A relay socket hangs on the upper lip of a 35 mm rail. This part holds the lower lip and lets go when a fitter pulls it down with a screwdriver. Datum: the socket's lower end face (y = 0, up positive), its centreline (x = 0) and its mounting plane (z = 0).

- Rail lip: edge at y = 8.5, from z = 3 to 4. It must snap in unaided.
- Guide in the socket's back, open at y = 0: at its tightest 18.7 mm wide, and 21.3 mm wide from z = 2.5 to the floor at z = 4.
- Fixed posts, all from y = 0 to 1.4: two 2.4 mm wide at x = ±6.4, down to z = 0.7; two 1.1 mm wide at x = ±10, down to z = 2.65.
- Holds 30 N away from the rail; releases under 30 N and returns by itself.
- -10 to 50 °C; 100,000 a year; every added piece counts against the cost.

The latch must return by itself and cost little, so I mould frame, nose and spring as one piece in acetal, which tolerates repeated bending.

A leaf crosses the frame and rests its bead on one of the posts at x = ±6.4. It tapers from 2.1 to 1.4 mm and is 3.15 mm thick. I estimate 3.2 N/mm with the frame. A preload of 0.5 mm gives 1.6 N at rest, and about 5 N frees the lip. At full pull the load is 2.1 x 3.2 = 6.7 N, and the root sees 6.7 x 13.9 / 2.32 = 40 MPa.

The nose reaches y = 9.6, so it holds 1.1 mm of lip, and its sloping underside lets the rail push it aside. The flanges start at y = 3.0 and meet the outer posts after 1.6 mm, which clears the lip. They also carry the 30 N: 30 / (2 x 1.35 x 5.15) = 2.2 MPa in shear on average. An eye that reaches 3 mm out of the socket takes the screwdriver.

The part in CadQuery (millimetres):

```python
"""Rail latch. A frame round one leaf spring. Its origin lies on the socket's lower end face."""

import math

import cadquery as cq

PLAY = 0.15
SOCKET_H = 52
END_WALL = 1.4
RAIL_W = 35.3
RAIL_Z = 4
LIP_SLOT = 1.2
LIP_GRIP = 1.25
LATCH_W, LATCH_Z, LATCH_BAR, LATCH_TRAVEL = 18.4, 0.7, 1.4, 1.6
FLANGE_W, FLANGE_Z, EYE_W, EYE_OUT = 21, 2.5, 9, 3
STOP_X = 6.4
STOP_W = 2.4
SPRING_Y, SPRING_ROOT, SPRING_TIP, BEAD_R, SPRING_PRELOAD = 3.3, 2.1, 1.4, 0.9, 0.5
SPRING_X = LATCH_BAR - LATCH_W / 2


def level(z):
    return cq.Workplane("XY", origin=(0, 0, z))


nose, top, flange = (SOCKET_H - RAIL_W) / 2, RAIL_Z - PLAY, END_WALL + LATCH_TRAVEL
height = top - LATCH_Z
eye_tip = EYE_W / 2 - (EYE_OUT - LATCH_BAR)

# The outer corner of the eye at +X stays sharp
latch = (
    level(LATCH_Z)
    .polyline([
        (-LATCH_W / 2, nose - 0.2), (-LATCH_W / 2, -LATCH_BAR), (-EYE_W / 2, -LATCH_BAR), (-eye_tip, -EYE_OUT),
        (eye_tip, -EYE_OUT), (EYE_W / 2, -LATCH_BAR), (LATCH_W / 2, -LATCH_BAR), (LATCH_W / 2, nose - 0.2),
    ])
    .close()
    .extrude(height)
    .edges("|Z")
    .filter(lambda e: e.Center().y < 0 and not (e.Center().x > 0 and e.Center().y < -EYE_OUT + 0.1))
    .fillet(1)
)

window_h = SPRING_Y + SPRING_ROOT + 0.8
window = level(LATCH_Z).center(0, window_h / 2).rect(LATCH_W - 2 * LATCH_BAR, window_h).extrude(height)
eye = level(LATCH_Z).rect(5, 2 * (EYE_OUT - LATCH_BAR)).extrude(height).edges("|Z").fillet(0.8)  # screwdriver eye
latch = latch.cut(window).cut(eye)

# brace of the eye
brace_w = 2 * STOP_X - STOP_W - 0.8
brace_top = brace_w / 2 - 0.85 / math.tan(math.radians(60))
brace = (
    level(LATCH_Z)
    .polyline([(-brace_w / 2, 0), (brace_w / 2, 0), (brace_top, 0.85), (-brace_top, 0.85)])
    .close()
    .extrude(height)
)

# A stop post of the body preloads the spring's bead with 1.6 N; 5.3 N frees the rail
spring = (
    level(LATCH_Z)
    .polyline([
        (SPRING_X, SPRING_Y), (STOP_X, END_WALL + 0.1), (STOP_X, END_WALL + 0.1 + SPRING_TIP),
        (SPRING_X, SPRING_Y + SPRING_ROOT),
    ])
    .close()
    .extrude(height)
)
bead = (
    level(LATCH_Z)
    .center(STOP_X - 0.3, END_WALL + BEAD_R - SPRING_PRELOAD)
    .circle(BEAD_R)
    .extrude(height)
)
latch = latch.union(brace).union(spring.union(bead))

# Flanges, whose ends meet the body's pull stops
flanges = (
    level(FLANGE_Z)
    .center(0, (flange + nose - 0.2) / 2)
    .rarray((LATCH_W + FLANGE_W) / 2, 1, 2, 1)
    .rect((FLANGE_W - LATCH_W) / 2, nose - 0.2 - flange)
    .extrude(top - FLANGE_Z)
)

# Nose with its lead-in, behind the rail's lower lip
face = RAIL_Z - LIP_SLOT
lip = (
    cq.Workplane("YZ")
    .polyline([
        (nose - 0.2, LATCH_Z), (nose + 0.1, LATCH_Z), (nose + LIP_GRIP, face - 0.4),
        (nose + LIP_GRIP, face), (nose - 0.2, face),
    ])
    .close()
    .extrude(LATCH_W / 2, both=True)
)

result = latch.union(flanges).union(lip)
```
